This piece closes the nose of a palm-sized camera drone, between its upper and lower shells, and holds two lamps. Measured from the mid-plane and the opening's lower edge, the opening is 33.2 mm wide and 5.2 mm high at its ends, rising to 5.5 mm at 9.8 mm each side of the middle. The outside continues the shells: a 38 mm radius front that runs into 45 degree facets, all leaning back 7 degrees toward the bottom. The lamps are 3 mm across with 3.8 mm flanges and point forward, 13.7 mm each side and 2.6 mm up, with the flanges seated 10.3 mm behind the shells' foremost line, which is 4.3 mm up. Above that line the upper shell leans back 1 degree toward the top. Behind the shells' 1 mm walls, above and below the opening, ribs 3 mm each side of the middle leave a gap of about 1.3 mm. Within 4.5 mm of the middle, the shells' floor lies about 0.6 mm below the opening at the wall, and their roof 0.34 mm above it. The drone gets dropped from 1 m, and 200,000 are built a year.

The lamps point forward, so I draw this ABS moulding fore and aft. Both lamp bores and the 18 grille slots then form without slides. The face is 1.25 mm thick and follows the shells' round front and facets. If it kept its 7 degree lean to the top, its top edge would stand 0.16 mm proud of the upper shell. So the outside leans back 1 degree above the foremost line, as that shell does; that leaves the face 1.1 mm thick at its top edge.

Each lamp enters from behind through a 0.3 mm lead-in and sits in a 3.05 mm bore, 1.5 mm long, where it is glued. Ahead of the seat the bore opens as a cone, 7.5 degrees a side, which lets the light spread and the core pull out. The opening is low, so I cut the lamp tubes flat above and below. About 1 mm of plastic remains there beside the seat, and the cone thins it to 0.6 mm at the face. These flats run about 6 mm along the draw, and without draft they would drag in the tool. So they have 0.5 degrees, narrowing toward the back; that takes 0.05 mm off each there.

No screws are needed. Four tabs, 3 mm wide and about 1.2 mm thick, stand in the gaps between shell wall and ribs. They reach 0.5 mm below the opening and 0.3 mm above it. At 0.6 mm the lower ones would have no clearance over the lower shell's floor at their front corners; now they have about 0.1 mm. The upper catch is small, so the drop test should watch it.

The model, in CadQuery:

```python
"""Nose fascia. The mid-plane is x = 0, forward is -y and up is +z. The opening's lower edge is at z = 28.2, and the shells' foremost line at y = -37.3, z = 32.5."""

import math
import cadquery as cq

WALL, THIN, THICK = 1.0, 1.0, 1.2  # shell walls; tabs; lamp tubes
DRAFT = 1.0
FIT, PLAY, LEAD_IN = 0.05, 0.2, 0.3  # gap at a seam, room added to a tab's thickness, chamfer
FAR = 60  # reach of a cut that runs right through
BROW_Z = 32.5
NOSE_Y, NOSE_R, NOSE_APEX_Y, NOSE_LEAN = -37.3, 38, -45.7, 7  # the two lamp facets run at 45 degrees to the apex
FASCIA = [(16.6, 28.2), (16.6, 33.4), (9.8, 33.7)]  # x, z
FASCIA_T, FASCIA_BACK_Y = 1.2, -27
GRILLE, GRILLE_DEPTH = [(9, 28.8), (6.6, 33.3)], 0.2
GRILLE_ROWS, GRILLE_PITCH, GRILLE_SLOT = [(5, 32.5), (6, 31), (7, 29.5)], 2.5, (2.0, 0.7)
TAB_X, TAB_W, TAB_Z = 3, 3, [(27.7, 28.9), (33, 34)]  # the lower ones clear the lower shell's floor
LAMP_X, LAMP_Z, LAMP_FLARE = 13.7, 30.8, 7.5  # the well opens forward as a cone
LAMP_WELL_D, LAMP_SEAT_L = 3.15, 1.5
FLAT_DRAFT, FLAT_L = 0.5, 6  # the lamp tubes' flats, above and below
LED_D = 3


def tan(degrees):
    return math.tan(math.radians(degrees))


def both(half):
    """A symmetric outline from its +x half."""
    return [*half, *[(-x, y) for x, y in reversed(half)]]


def shrunk(points, by):
    """The outline moved inward, with sharp corners."""
    corners = [cq.Vector(*p) for p in points]
    edges = list(zip(corners, corners[1:] + corners[:1]))
    turn = math.copysign(1, sum(a.cross(b).z for a, b in edges))
    normals = [cq.Vector(0, 0, turn).cross(b - a).normalized() for a, b in edges]
    moved = [p + (m + n) * (by / (1 + m.dot(n))) for p, m, n in zip(corners, normals[-1:] + normals, normals)]
    return [(p.x, p.y) for p in moved]


def block(points, z0, z1, draft, inset, at):
    """An outline drawn from z0 to z1, narrowing toward z1 by the draft. It has its true size at height at."""
    slope = math.copysign(tan(draft), (z1 - z0) * draft)
    rings = [[(x, y, z) for x, y in shrunk(points, inset + slope * (z - at))] for z in (z0, z1)]
    sides = [[rings[0][k - 1], rings[0][k], rings[1][k], rings[1][k - 1]] for k in range(len(points))]
    faces = [cq.Face.makeFromWires(cq.Wire.makePolygon(ring, close=True)) for ring in rings + sides]
    return cq.Workplane(obj=cq.Solid.makeSolid(cq.Shell.makeShell(faces)).fix())


def along_y(points):
    """An (x, z) outline extruded forward from the fascia's back."""
    return cq.Workplane("XZ", origin=(0, FASCIA_BACK_Y, 0)).polyline(points).close().extrude(FASCIA_BACK_Y + FAR)


def lamp_pins(d, z0, z1, draft=0, mouth=0):
    """A round pin or core pin on each lamp's axis, from z0 to z1 ahead of the fascia's back. mouth: flare at its root."""
    r = d / 2
    root = [(r + mouth, z0), (r, z0 + mouth)] if mouth else [(r, z0)]
    return (
        cq.Workplane(cq.Plane((LAMP_X, FASCIA_BACK_Y, LAMP_Z), (1, 0, 0), (0, 0, -1)))
        .polyline([(0, z0), *root, (r - (z1 - z0) * tan(draft), z1), (0, z1)])
        .close()
        .revolve(360, (0, 0, 0), (0, 1, 0))
        .mirror("YZ", union=True)
    )


def sag(x, radius):
    return radius - math.sqrt(radius ** 2 - x ** 2)


def nose_form(inset, lean):
    """All that lies behind the three faces of the nose. With a positive lean they overhang."""
    z0, z1 = BROW_Z + 9, BROW_Z - 17
    r0, r1 = (NOSE_R - inset + tan(lean) * (z - BROW_Z) for z in (z0 + 1, z1 - 1))
    outline = [(0, NOSE_APEX_Y), (40, NOSE_APEX_Y + 40), (40, FAR), (-40, FAR), (-40, NOSE_APEX_Y + 40)]
    front = (
        cq.Workplane("XZ")
        .polyline([(r0, z0 + 1), (FAR, z0 + 1), (FAR, z1 - 1), (r1, z1 - 1)])
        .close()
        .revolve(60, (0, 0, 0), (0, 1, 0))
        .rotate((0, 0, 0), (0, 0, 1), -120)
        .translate((0, NOSE_Y + NOSE_R, 0))
    )
    return block(outline, z0, z1, lean, inset, BROW_Z).cut(front)


def tab_stop_y(z):
    """The front of the shells' ribs. The tabs end a seam's gap ahead of it."""
    return NOSE_Y + sag(TAB_X + TAB_W / 2, NOSE_R) + (BROW_Z - z) * tan(NOSE_LEAN) + WALL + THIN + PLAY


def fascia_tabs(z0, z1):
    return (
        cq.Workplane("XY")
        .box(TAB_W, tab_stop_y(z0) - FIT + FAR, z1 - z0, centered=False)
        .translate((TAB_X - TAB_W / 2, -FAR, z0))
        .mirror("YZ", union=True)
    )


flats = block(both(FASCIA), FAR, 0, FLAT_DRAFT, FIT, FLAT_L - FASCIA_BACK_Y).rotate((0, 0, 0), (1, 0, 0), 90)
tubes = (
    lamp_pins(LAMP_WELL_D + 2 * THICK + 0.7, 0, 9, -DRAFT)
    .intersect(nose_form(FASCIA_T / 2, NOSE_LEAN))
    .intersect(flats)  # the flats narrow toward the back
)

tabs = (
    fascia_tabs(*TAB_Z[0])
    .union(fascia_tabs(*TAB_Z[1]))
    .intersect(nose_form(WALL + 2 * FIT, NOSE_LEAN).intersect(nose_form(WALL + FIT, -DRAFT)))
)

grille = along_y(both(GRILLE)).cut(
    nose_form(GRILLE_DEPTH, NOSE_LEAN).intersect(nose_form(GRILLE_DEPTH, -DRAFT))
)

fascia = (
    nose_form(0, NOSE_LEAN)
    .cut(nose_form(FASCIA_T + FIT, NOSE_LEAN))
    .union(tubes)
    # above the foremost line the outside leans back with the upper shell
    .intersect(along_y(shrunk(both(FASCIA), FIT)).intersect(nose_form(0, -DRAFT)))
    .union(tabs)
    .cut(grille)
)
for count, z in GRILLE_ROWS:
    fascia = fascia.cut(
        cq.Workplane("XZ", origin=(0, FASCIA_BACK_Y, z))
        .rarray(GRILLE_PITCH, 1, count, 1)
        .slot2D(*GRILLE_SLOT)
        .extrude(15)
    )
fascia = fascia.cut(lamp_pins(LED_D + FIT, 0, 9, mouth=LEAD_IN))
fascia = fascia.cut(lamp_pins(LAMP_WELL_D, LAMP_SEAT_L, 10, -LAMP_FLARE))

result = fascia
```
